Samples enter a titration cell by a 0.8 mm needle through a silicone septum, and this plug holds that septum in the cell's side arm; 300 plugs are made a year. The arm's ground socket is 14.5 mm at its mouth, the datum, narrows 1:10 inward and may be 0.3 mm too wide; iodine in methanol can rise against the plug, and grease would spoil the samples. A cap with an M12x1 spigot 6 mm long and a head 17 mm across screws in from outside, onto a septum 9.5 mm across and 3 mm thick that needs squeezing by a fifth, and the user turns it with bare fingers while the plug stays still.

Without grease, the plug itself has to seal and withstand iodine, so it is turned from PTFE. Cone, groove and collar come from one chucking, which keeps them true to each other.

The cone reaches 12 mm in and is 0.04 mm over the socket, so a twist locks it. Another 3.5 mm stands outside: a socket 0.3 mm too wide lets the plug sink 3 mm, and it still seats on its taper.

PTFE creeps. A groove 11.4 mm across, 7 mm inside the mouth, therefore holds an O-ring of 11 x 1.5 mm. The gap there is (13.8 − 11.4) / 2 = 1.2 mm, a squeeze of 20%.

The chamber is 8.4 mm deep. Less the 6 mm spigot, it leaves the septum 2.4 of its 3 mm. The collar is 17 x 4.5 mm and knurled, for the fingers that hold it against the cap. A 2 mm hole guides the needle.

CAD program (OpenSCAD, mm):

```openscad
// Injection plug. Locks dry in the side arm's 14.5 joint and holds the septum; its O-ring keeps it tight and in place when the PTFE shrinks or creeps.
// Fingers seat it, and keep it still against the cap, by its finely knurled collar. z = 0 at the mouth of the joint.

$fn = 96;
eps = 0.01;

LEAD_IN = 0.3;
SIDE_NECK = [14.5, 2.2, 24];
SPARE_CONE = 3.5;  // stands out of the mouth, so a joint that is 0.3 too wide still seats on its taper
PLUG_REACH = 12;
PLUG_TIGHT = 0.04;
GRIP_D = 17;
GRIP_L = 4.5;
GRIP_TOP = SPARE_CONE + GRIP_L;
PLUG_GROOVE_Z = -7;
PLUG_GROOVE_D = 11.4;
PLUG_GROOVE_W = 2;
SPIGOT_D = 12;
SPIGOT_PITCH = 1;
PLUG_THREAD = 6.8;
SEPTUM_ROOM = 8.4;
NEEDLE_GUIDE = 2;  // for a needle 0.8 x 60: fully in, its tip is 14 under the lowest level and 8 above the stir bar

// Radius of a ground joint at z above its mouth.
function taper(joint, z) = joint / 2 + z / 20;

// Rounded inner corner where a ground joint meets a shoulder at z.
function shoulder_fillet(joint, z, radius, steps = 24) =
    let (slope = atan(1 / 20), x = taper(joint, z - radius) + radius / cos(slope))
    [for (i = [0 : steps])
        let (a = 180 - slope - i * (90 - slope) / steps)
        [x + radius * cos(a), z - radius + radius * sin(a)]];

joint = SIDE_NECK[0] + PLUG_TIGHT;
grip = GRIP_D / 2;
thread = SPIGOT_D / 2;
core = (SPIGOT_D - SPIGOT_PITCH) / 2;

module half_section() {
    polygon(concat(
        [[0, -PLUG_REACH],
         [taper(joint, -PLUG_REACH) - 0.5, -PLUG_REACH],
         [taper(joint, 0.5 - PLUG_REACH), 0.5 - PLUG_REACH]],
        shoulder_fillet(joint, SPARE_CONE, 0.5),
        [[grip - 0.4, SPARE_CONE],
         [grip, SPARE_CONE + 0.4],
         [grip, GRIP_TOP],
         [thread + LEAD_IN, GRIP_TOP],
         [thread, GRIP_TOP - LEAD_IN],
         [thread, GRIP_TOP - PLUG_THREAD],
         [core, GRIP_TOP - PLUG_THREAD],
         [core, GRIP_TOP - SEPTUM_ROOM],
         [0, GRIP_TOP - SEPTUM_ROOM]]
    ));
}

difference() {
    rotate_extrude()
        difference() {
            half_section();
            translate([PLUG_GROOVE_D / 2, PLUG_GROOVE_Z - PLUG_GROOVE_W / 2])
                square([grip, PLUG_GROOVE_W]);
        }
    translate([0, 0, -PLUG_REACH - eps])
        cylinder(d = NEEDLE_GUIDE, h = PLUG_REACH + GRIP_TOP + 2 * eps);
}
```
